A water hose runs along the side of a cannon's barrel and ends in a nut that would otherwise hang free on a long elbow. This part props the nut off the barrel. Positions are from the barrel's axis and its mouth.

- Nut: an octagon, 54 mm across flats; its flat toward the barrel lies 373 mm from the axis, between 332 and 352 mm behind the mouth.
- Sleeve ahead of the nut, from 287 mm behind the mouth: round, 52 mm in diameter, its underside 374 mm from the axis.
- Barrel: 2 mm painted steel sheet, 352.8 mm in radius at 340 mm behind the mouth, widening toward the rear by 1.8 degrees.
- Load: about 1.5 m of filled hose, 6 kg, at 5 g: up to 300 N toward the barrel.
- The nut must still turn and lift away for service.
- Rain, spray, heat. 40 a year.

The nut has to stay free, so the rest stands under the round sleeve ahead of it and doesn't clamp. Three hundred newtons is nothing for a solid stub; the thin barrel under it is what needs care. So the foot is broad, 40 mm across and 4 mm thick at its rim, and the body tapers to a 24 mm top, which carries the sleeve.

It is 21.55 mm high. Since the barrel widens toward the rear, I measure from the skin at the foot's rear edge, where the radius is 352.45 mm: 374 - 352.45 = 21.55. At the front edge a gap of about 1.3 mm remains, which the weld fills. That saves cutting the foot to the barrel's shape.

Right under the nut, a rest would keep it from turning. The nut's corners reach 27 / cos 22.5° = 29.2 mm from its own axis and its flat only 27 mm, so it needs 2.2 mm of room below the flat, and a rest that touches the flat leaves none. So the rest is centred 310 mm behind the mouth, where its top ends 10 mm ahead of the nut.

I turn it from S235 bar, which welds to the sheet and takes the same paint.

The model, in OpenSCAD:

```openscad
// Hose rest. z = 0 is the underside of its foot, 352.45 mm from the barrel's axis and centred 310 mm behind the mouth; z points out from the barrel.

$fn = 96;

SKIN = 2;
CONE_WALL = [[285, 422], [351, 422, 4], [370, 790]];
NOSE_WALL = [[336, SKIN], [340, SKIN, 4], [CONE_WALL[1][0] + SKIN + 0.8, 435]];  // it laps over the cone
MIST_STAND = 400;
MIST_REST_S = 310;  // ahead of the nut, which has to turn
MIST_HOSE_D = 50;

function nose_radius(s) =
    let (a = NOSE_WALL[1], b = NOSE_WALL[2])
    a[0] + SKIN + (b[0] - a[0]) * (s - a[1]) / (b[1] - a[1]);

REST_R = nose_radius(MIST_REST_S + 20);
top = MIST_STAND - MIST_HOSE_D / 2 - 1 - REST_R;  // the sleeve's radius is 1 mm more than the hose's

rotate_extrude()
    polygon([[0, 0], [20, 0], [20, 4], [12, top], [0, top]]);
```
